- A drone's two propeller blades turn on steel sleeves so that they can fold. The hub holds each sleeve's lower end; this part must hold the upper end.
- Datum: the rotor's axis, with x through both sleeves.
- Sleeves: 10.02 mm outside, at x = ±40. They rise 3.7 mm above the part's seat.
- Seat: two hub posts at x = ±24, each 7 mm long in x and 24 mm wide, with an M4 thread.
- A thin strip above the part closes the sleeves in; the same M4 screws hold it.
- Blade roots are 24 mm wide and rounded about the sleeves. A 20 mm sliding washer lies between each root and this part.
- At 4,300 rpm each blade pulls outward with 2.15 kN, shared between hub and this part.
- Balance matters. Outdoors.
- 400 pieces a year.

With both ends of a sleeve held, its load is in double shear and this part takes about half: 1.1 kN at each end, pulling in opposite directions. A straight flat strip carries that as plain tension.

It is 6061-T6, 4 mm thick, 104 mm long and 24 mm wide, with round ends concentric with the sleeves. Beside a sleeve's hole 13.95 x 4 = 56 mm² remains: 19 MPa. Even the whole pull of a blade would give only 39 MPa. The width matches the blade roots and covers the sliding washers.

The outline and the two 4.5 mm screw holes are laser-cut. The sleeves' seats need a truer bore, so they are drilled and reamed to 10.05 mm in a jig. A small chamfer on the seat side leads the sleeves in.

The shape is the same on both sides of the axis, which keeps it balanced. The surface is anodised grey, with the seats masked.

The model, in CadQuery:

```python
"""Hub plate."""

import cadquery as cq

CLEAR = {2: 2.4, 2.5: 2.9, 3: 3.4, 4: 4.5, 5: 5.5}
LEAD_IN = 0.4
HUB_L = 104
HUB_W = 24
HUB_POST_X = 24
HUB_PLATE_T = 4
PIVOT_X = 40
SLEEVE_D = 10

PIVOTS, HUB_POSTS = [(-PIVOT_X, 0), (PIVOT_X, 0)], [(-HUB_POST_X, 0), (HUB_POST_X, 0)]

plate = (
    cq.Workplane("XY")
    .slot2D(HUB_L, HUB_W)
    .pushPoints(HUB_POSTS)
    .circle(CLEAR[4] / 2)
    .extrude(HUB_PLATE_T)
    .faces("<Z")
    .workplane(origin=(0, 0, 0))
    .pushPoints(PIVOTS)
    .cskHole(SLEEVE_D + 0.05, SLEEVE_D + 2 * LEAD_IN, 90)
)

result = plate
```
